Inside a robot's elbow, a small servo motor rolls the forearm through one pair of spur gears and a reducer. We need the motor's gear.

All distances are from the motor's mounting face. The shaft is 14 mm thick and 30 mm long, with a 5 mm key. The mating gear has module 1.25, 58 teeth and a 20° pressure angle. Its teeth lie between 20 and 32 mm, and its axis is 63.75 mm away.

The motor stands in a plate whose 50 mm bore surrounds the shaft up to 12 mm. The gear is fitted after this plate. Motor, plate and gear then enter the elbow together through a 60 mm bore.

Peak torque is 3.8 N m and speed up to 3,000 rpm, both ways, in grease. Volume: 200 a year.

The centre distance fixes the tooth count: 2 × 63.75 / 1.25 − 58 = 44. The tips then measure 57.5 mm and pass the 60 mm bore with 1.25 mm all round.

At 27.5 mm radius the peak torque is only 138 N on the teeth. Strength is no issue, but constant reversing wears the flanks, so the part is 16MnCr5, hobbed and case-hardened on the teeth.

The gear starts 7 mm from the motor's face with a slim hub, 30 mm in diameter and 13 mm long, that starts inside the plate's bore. Its M4 set screw is 15 mm from the motor's face, just beyond the plate, so a key reaches it with the plate in place. The screw is a quarter turn from the keyway.

The teeth run from 20 to 33 mm, the mating gear's full width and 1 mm more. The hub lies far below the tooth roots, so the hob runs out freely.

The part in build123d (millimetres):

```python
"""J4 pinion. z = 0 is the hub's end, 7 mm from the motor's mounting face; z points away from the motor."""

import math
from collections import namedtuple
from build123d import *

CUT = Mode.SUBTRACT


def up(z, x=0, y=0):
    return Plane((x, y, z), (1, 0, 0), (0, 0, 1))


def left(y, x=0, z=0):
    return Plane((x, y, z), (1, 0, 0), (0, 1, 0))


def polar(r, angle):
    return r * math.cos(math.radians(angle)), r * math.sin(math.radians(angle))


def outline(points):
    """A face through points (x, y) or (x, y, corner radius)."""
    spots, runs = [Vector(p[0], p[1]) for p in points], []
    for k, p in enumerate(points):
        here = spots[k]
        if len(p) < 3 or not p[2]:
            runs.append([here])
            continue
        a, b = (spots[k - 1] - here).normalized(), (spots[(k + 1) % len(spots)] - here).normalized()
        half = math.radians(a.get_angle(b)) / 2
        leg = p[2] / math.tan(half)
        runs.append([here + a * leg, here + (a + b).normalized() * (p[2] / math.sin(half) - p[2]), here + b * leg])
    edges = []
    for run, following in zip(runs, runs[1:] + runs[:1]):
        if len(run) == 3:
            edges.append(Edge.make_three_point_arc(*run))
        if (run[-1] - following[0]).length > 1e-6:
            edges.append(Edge.make_line(run[-1], following[0]))
    face = Face(Wire(edges))
    return face if face.normal_at().Z > 0 else -face


def disc(d, x=0, y=0):
    return Face(Wire.make_circle(d / 2, up(0, x, y)))


def prism(sketch, plane, height, draft=0.0, edge=0.0):
    """The sketch raised from the plane (sunk, if height is negative), with draft and a rounded far edge."""
    face, way = plane * sketch, plane.z_dir * height
    if draft:
        solid = Solid.extrude_taper(face if height > 0 else -face, way, draft)
    else:
        solid = Solid.extrude(face, way)
    if edge:
        solid = solid.fillet(edge, solid.faces().sort_by(Axis(plane.origin, way))[-1].edges())
    return solid


def pad(sketch, plane, height, draft=0.0, edge=0.0, mode=Mode.ADD):
    if draft or edge:
        add(prism(sketch, plane, height, draft, edge), mode=mode)
    else:
        extrude(plane * sketch, height, dir=plane.z_dir, mode=mode)


def half_section(profile, plane):
    """The profile (diameter, height[, corner radius]) drawn beside the plane's normal."""
    return Plane(plane.origin, plane.x_dir, -plane.y_dir) * outline([(p[0] / 2, *p[1:]) for p in profile])


def turned(profile, plane=Plane.XY, mode=Mode.ADD):
    revolve(half_section(profile, plane), Axis(plane.origin, plane.z_dir), mode=mode)


def round_body(profile, plane=Plane.XY):
    return Solid.revolve(half_section(profile, plane), 360, Axis(plane.origin, plane.z_dir))


def ring(outside, inside, z0, z1):
    return [(inside, z0), (outside, z0), (outside, z1), (inside, z1)]


def block(x0, x1, y0, y1, z0, z1):
    return Solid.make_box(x1 - x0, y1 - y0, z1 - z0, up(z0, x0, y0))


def one(builder):
    """The finished piece, as a single solid."""
    (solid,) = builder.part.solids()
    return solid


PITCH = {3: 0.5, 4: 0.7, 5: 0.8, 6: 1.0, 8: 1.25, 10: 1.5, 12: 1.75, 14: 2.0, 16: 2.0, 20: 2.5, 30: 1.5, 36: 1.5}     # M30 and M36 are fine threads
TAP_DRILL = {3: 2.5, 4: 3.3, 5: 4.2, 6: 5.0, 8: 6.8, 10: 8.5, 12: 10.2, 14: 12.0, 16: 14.0, 20: 17.5, 30: 28.5, 36: 34.5}
POINT = 0.5 / math.tan(math.radians(70))    # height of a 140 degree drill point, in diameters
JIG_POINT = 0.5 / math.tan(math.radians(59))
STOCK = 3                                   # machining stock on castings
Holes = namedtuple("Holes", "plane spots d depth thread length sink over reamed point", defaults=(0, 0, 0, 0, False, POINT))
Seat = namedtuple("Seat", "plane d depth cored over lead", defaults=(0, 0, 0, 0))
Flat = namedtuple("Flat", "plane sketch over walls", defaults=(STOCK, False))
Spigot = namedtuple("Spigot", "plane d height outside lead", defaults=(0.6,))


def tapped_through(plane, spots, size, wall):
    return Holes(plane, spots, TAP_DRILL[size], wall + 4 * PITCH[size], size, wall + 2.2 * PITCH[size])


def pilot_drill(h):
    return round(h.d - (0.5 if h.d > 13 else 0.2), 1) if h.reamed else h.d


def drill_profile(h):
    drill = pilot_drill(h)
    depth = h.depth + 2 * h.reamed
    steps = [(h.sink, h.over + 1), (h.sink, 0)] if h.sink else []
    top = 0 if h.sink else h.over
    if not drill:
        return [(0, steps[0][1]), *steps, (0, 0)]
    if h.thread:
        steps += [(h.thread, top), (h.thread, -h.length), (drill, -h.length)]
    elif h.reamed:
        end = depth - 0.1 if h.point == JIG_POINT else h.depth      # in the jig the reamer follows the drill down
        steps += [(h.d, top), (h.d, -end), (drill, -end)]
    else:
        steps += [(drill, top)]
    return [(0, steps[0][1]), *steps, (drill, -depth), (0, -depth - h.point * drill)]


def machine(*features):
    """Cuts faces, seats and holes, in the order given."""
    for f in features:
        if isinstance(f, Holes):
            tool = round_body(drill_profile(f))
            add([f.plane.location * Pos(*spot) * tool for spot in f.spots], mode=CUT)
        elif isinstance(f, Seat):
            mouth = [(f.d + 2 * f.lead, f.over), (f.d + 2 * f.lead, 0), (f.d, -f.lead)] if f.lead else [(f.d, f.over)]
            turned([(0, f.over), *mouth, (f.d, -f.depth), (0, -f.depth)], f.plane, CUT)
        elif isinstance(f, Flat):
            pad(f.sketch, f.plane, f.over + 0.5, mode=CUT)
        elif isinstance(f, Spigot):
            turned([(f.d, 0), (f.outside, 0), (f.outside, f.height + 1), (f.d - 2 * f.lead, f.height + 1), (f.d - 2 * f.lead, f.height), (f.d, f.height - f.lead)], f.plane, CUT)
        else:
            turned(ring(f.d, 0, 0, BACK_CUTTER), f.plane, CUT)


BACK_CUTTER = 5     # width of the back-facing cutter


def gear_outline(module, teeth, backlash):
    """Involute teeth of 20 degrees, the first on +x."""
    pitch = module * teeth / 2
    base, tip, root = pitch * math.cos(math.radians(20)), pitch + module, pitch - 1.25 * module
    involute = lambda r: math.degrees(math.sqrt(max(r * r / base / base - 1, 0)) - math.acos(min(base / r, 1)))
    half = lambda r: math.degrees((math.pi * module / 2 - backlash) / 2 / pitch) + involute(pitch) - involute(r)
    low, edges = max(base, root), []
    for k in range(teeth):
        a, step = 360 * k / teeth, 360 / teeth
        flank = lambda side: [polar(r, a + side * half(r)) for r in (low, (low + tip) / 2, tip)]
        edges += [Edge.make_three_point_arc(*flank(-1)), Edge.make_three_point_arc(flank(-1)[2], polar(tip, a), flank(1)[2]), Edge.make_three_point_arc(*flank(1)[::-1])]
        gap = [polar(root, a + half(low)), polar(root, a + step / 2), polar(root, a + step - half(low))]
        edges.append(Edge.make_three_point_arc(*gap))
        if low > root:
            edges += [Edge.make_line(flank(1)[0], gap[0]), Edge.make_line(gap[2], polar(low, a + step - half(low)))]
    return Face(Wire(edges))


KEYS = {10: (3, 1.4), 14: (5, 2.3), 19: (6, 2.8), 22: (6, 2.8), 32: (10, 3.3), 35: (10, 3.3), 45: (8, 2.4)}    # DIN 6885: shaft, key width, depth in the hub; 45 is hollow and takes a low key


def keyway(shaft, z0, z1):
    width, depth = KEYS[shaft]
    add(block(0, shaft / 2 + depth, -width / 2, width / 2, z0, z1), mode=CUT)


def set_screw_hole(hub, bore, z, size):
    return tapped_through(left(hub / 2, 0, z), [(0, 0)], size, (hub - bore) / 2)


def bored(d, z0, z1, lead=0.6):
    """The inside of a turned profile, from z1 back to z0, with a lead-in at each mouth."""
    return [(d + 2 * lead, z1), (d, z1 - lead), (d, z0 + lead), (d + 2 * lead, z0)]


BACKLASH = 0.05     # in modules


def make_gear(profile, module, teeth, z0, z1, *holes, shaft=0):
    with BuildPart() as p:
        turned(profile)
        pad(disc(module * (teeth + 4)) - gear_outline(module, teeth, BACKLASH * module), up(z0), z1 - z0, mode=CUT)
        machine(*holes)
        if shaft:
            keyway(shaft, -1, 60)
    return one(p)


J4_MODULE = 1.25
J4_PINION_TEETH = 44
J4_PINION_PROFILE = [(30, 0), (30, 13), (57.5, 13), (57.5, 26), *bored(14, 0, 26)]
J4_PINION_HOLE = set_screw_hole(30, 14, 8, 4)

result = make_gear(J4_PINION_PROFILE, J4_MODULE, J4_PINION_TEETH, 13, 26, J4_PINION_HOLE, shaft=14)
```
